We need the piece that ties a 50 x 1.5 mm waist belt to the hip frame of a walking exoskeleton, ten a year. It lies on the inner face of a flat aluminium arm, 39 mm high and 14 thick. Take the hip axis as zero, forward positive, and heights from the arm's middle. The arm ends at +36. It has two M5 threads at −17, 12 mm above and below the middle. A 4 mm shell on the same face ends at −38.

The belt loops on and runs forward, 30° inward from the arm. A hip drive's 90 Nm, 97 mm below the belt, pulls it with 1070 N. The wearer's side presses on this piece, so keep it under 10 mm thick and within 47 mm above and below the middle. Indoor use, sweat.

The pull splits into 930 N along the arm and 535 N toward the wearer, so the belt needs a bar that is stiff both ways. I take 8 mm 6061, laser-cut, with a 6 x 55 mm slot behind a bar 12 mm wide.

The webbing must also pass between bar and arm. A 2 mm relief milled behind the bar gives the 1.5 mm belt its way and leaves the bar 6 mm thick. Taken as freely supported over 55 mm, it sees about 95 MPa from both bends together, well under the alloy's yield.

The plate is 39 mm high at the heel, like the arm, and flares to 72 round the slot. The heel stops at −37, 1 mm short of the shell. The M5 heads are countersunk because a body lies on them. Tumbling rounds the edges that the belt runs over; anodising protects against sweat.

CAD program (CadQuery, mm):

```python
"""Belt anchor."""

import cadquery as cq

CLEAR = {2: 2.4, 2.5: 2.9, 3: 3.4, 4: 4.5, 5: 5.5, 6: 6.6, 8: 9}
SUNK_HEAD = 2.24  # ISO 10642 head, in thread diameters
WEB_W = 50
BAND_BAR = 40
BAND_H = BAND_BAR - 1  # height of the arm, which is a 40 mm flat with both edges milled
ANCHOR_BACK, ANCHOR_SLOT, ANCHOR_BAR, ANCHOR_END = -37, -8, -2, 10  # along X, forward from the hip axis: the heel, the slot's two sides, and the bar's front
ANCHOR_T, ANCHOR_RELIEF, ANCHOR_H = 8, 2, 72  # the webbing passes between bar and pelvis arm
BELT_SCREW_Y, BELT_SCREW_Z = -17, (-12, 12)


def anchor_outline():
    root, wide = BAND_H / 2, ANCHOR_H / 2
    corners = [(ANCHOR_BACK, root), (ANCHOR_SLOT - 6, wide), (ANCHOR_END, wide)]
    return [*corners, *[(y, -z) for y, z in reversed(corners)]]


anchor_slot = (
    cq.Workplane("XY")
    .center((ANCHOR_SLOT + ANCHOR_BAR) / 2, 0)
    .rect(ANCHOR_BAR - ANCHOR_SLOT, WEB_W + 5)
    .extrude(ANCHOR_T)
    .edges("|Z")
    .fillet(2.7)
)

anchor_relief = (
    cq.Workplane("XY")
    .center(ANCHOR_SLOT + 1 + WEB_W / 4, 0)
    .rect(WEB_W / 2, WEB_W + 2)
    .extrude(ANCHOR_RELIEF)
)

ANCHOR_SCREWS = [(BELT_SCREW_Y, z) for z in BELT_SCREW_Z]

anchor = (
    cq.Workplane("XY")
    .polyline(anchor_outline())
    .close()
    .extrude(ANCHOR_T)
    .edges("|Z")
    .fillet(6)
    .cut(anchor_slot)
    .cut(anchor_relief)
    .faces(">Z")
    .workplane(origin=(0, 0, ANCHOR_T))
    .pushPoints(ANCHOR_SCREWS)
    .cskHole(CLEAR[5], SUNK_HEAD * 5, 90)
)

result = anchor
```
